Design the last gear of a toy car's wheel drive, together with its axle. Take the axle line and the middle of the 20 mm wide housing as datum, y along the axle.

The housing carries it in plain 6.0 mm bores between |y| 8.7 and 10. A 10-tooth pinion, module 0.5, profile shift +0.4, drives it at 10.5 mm centres; its teeth run from y 1.8 to 7.5. From y −7.3 to 1.8 another gear and a screw boss leave only 3.45 mm of radius; elsewhere inside there is 8.7 mm.

The reduction here is 3.2:1. A wheel plugs in from either side on a hexagon peg, 3.44 mm across flats at the housing's face, 7 mm long and tapered by 0.52° a side. The wheel carries up to 2.5 N, 25 mm from the middle. Stall torque is 0.07 N m. We need 40,000 a year, running dry indoors.

A 3.2:1 step from ten teeth means 32 teeth, with a profile shift of −0.4 to keep the 10.5 mm centres. At stall a tooth carries 0.07 N m / 8 mm = 9 N. Over 4.6 mm of face that is about 13 MPa with a form factor of 0.3, which moulded acetal bears. Acetal also runs dry in a plain bore, so gear and axle can be one piece.

The toothed wheel sits at y 2.6 to 7.2, beside the neighbouring gear. The shaft that passes that gear is 6.5 mm thick and clears it by 0.2 mm. Both ends step down to 5.8 mm journals, and the shoulders leave 0.2 mm to each housing wall.

Each end has a drafted hexagon socket 8 mm deep, with a lead-in. Its taper starts from 3.4 mm across flats at the end face, so the peg wedges by 0.04 mm before it bottoms. The 4 mm left between the sockets stays solid. A 2.8 mm deep recess in the wheel leaves a 1.8 mm web and keeps the sections even.

The part in FreeCAD (millimetres):

```python
"""Axle gear, drawn with its axle along z: z here is the brief's y. It takes the wheel's peg from either side."""

import math
import FreeCAD as App
import Part
from FreeCAD import Vector

P = 10  # half the housing's width
LEAD_IN = 0.3
DRAFT = 0.52  # degrees
BACKLASH, SHIFT = 0.2, 0.4  # of a gear pair and on its pinion, in modules
DRIVE_WALL = 1.3
DRIVE_STAGES = ((0.4, 8, 34), (0.4, 10, 34), (0.5, 10, 32))  # module, pinion, wheel: 46:1
JOURNAL = 5.8
AXLE = 6.5
HEX = 3.3
HEX_DEPTH = 8


def involute(module, count, shift):
    """Outline of a 20 degree spur gear with a tooth on +x."""
    pressure, pitch_r = math.radians(20), module * count / 2
    base_r, root_r = pitch_r * math.cos(pressure), pitch_r - module * (1.25 - shift)
    tip_r = pitch_r + module * (1 + shift - (0.15 if shift > 0 else 0))  # a pinion's tips are shortened to keep a land
    inv = lambda a: math.tan(a) - a
    half = lambda r: (math.pi / 2 + 2 * shift * math.tan(pressure) - BACKLASH / 2) / count + inv(pressure) - inv(math.acos(min(base_r / r, 1)))
    low_r, step = max(base_r, root_r), 2 * math.pi / count
    mid_r = (low_r + tip_r) / 2
    low, mid, tip = half(low_r), half(mid_r), half(tip_r)
    edges = []
    for k in range(count):
        at = lambda r, a: Vector(r * math.cos(a + k * step), r * math.sin(a + k * step), 0)
        if root_r < low_r:
            edges.append(Part.LineSegment(at(root_r, -low), at(low_r, -low)).toShape())
        edges.append(Part.Arc(at(low_r, -low), at(mid_r, -mid), at(tip_r, -tip)).toShape())
        edges.append(Part.LineSegment(at(tip_r, -tip), at(tip_r, tip)).toShape())
        edges.append(Part.Arc(at(tip_r, tip), at(mid_r, mid), at(low_r, low)).toShape())
        if root_r < low_r:
            edges.append(Part.LineSegment(at(low_r, low), at(root_r, low)).toShape())
        edges.append(Part.LineSegment(at(root_r, low), at(root_r, step - low)).toShape())
    return Part.Face(Part.Wire(edges))


AXLE_FACE = (2.6, 7.2)


def hexagon(flats, z):
    r = flats / 2 / math.cos(math.pi / 6)
    corners = [Vector(r * math.cos(k * math.pi / 3), r * math.sin(k * math.pi / 3), z) for k in range(6)]
    return Part.makePolygon(corners + corners[:1])


def hex_socket(flats, end, depth, draft):
    """Hexagonal hole from an end of the axle inwards, narrowing by the draft."""
    floor = flats - 2 * depth * math.tan(math.radians(draft))
    wires = [hexagon(flats, end), hexagon(floor, end - math.copysign(depth, end))]
    if end > 0:
        wires.reverse()
    return Part.makeLoft(wires, True, True)


shoulder = P - DRIVE_WALL - 0.2
module, _, count = DRIVE_STAGES[2]
gear = involute(module, count, -SHIFT).extrude(Vector(0, 0, AXLE_FACE[1] - AXLE_FACE[0]))
gear.translate(Vector(0, 0, AXLE_FACE[0]))

recess = Part.makeCylinder(5.8, 2.8, Vector(0, 0, AXLE_FACE[1] - 2.8))
recess = recess.cut(Part.makeCylinder(AXLE / 2, 2.8, Vector(0, 0, AXLE_FACE[1] - 2.8)))
gear = gear.cut(recess)

length = AXLE_FACE[0] + shoulder
drafted = Part.makeCone(AXLE / 2, AXLE / 2 - length * math.tan(math.radians(DRAFT)), length,
                        Vector(0, 0, AXLE_FACE[0]), Vector(0, 0, -1))
collar = Part.makeCylinder(AXLE / 2, shoulder - AXLE_FACE[1], Vector(0, 0, AXLE_FACE[1]))
journal = Part.makeCylinder(JOURNAL / 2, 2 * P, Vector(0, 0, -P))
gear = gear.fuse(drafted).fuse(collar).fuse(journal).removeSplitter()

for end in (P, -P):
    gear = gear.cut(hex_socket(HEX + 0.1, end, HEX_DEPTH, DRAFT))
    gear = gear.cut(hex_socket(HEX + 0.1 + 2 * LEAD_IN, end, 2 * LEAD_IN, 30))

result = gear.removeSplitter()
Part.show(result)
```
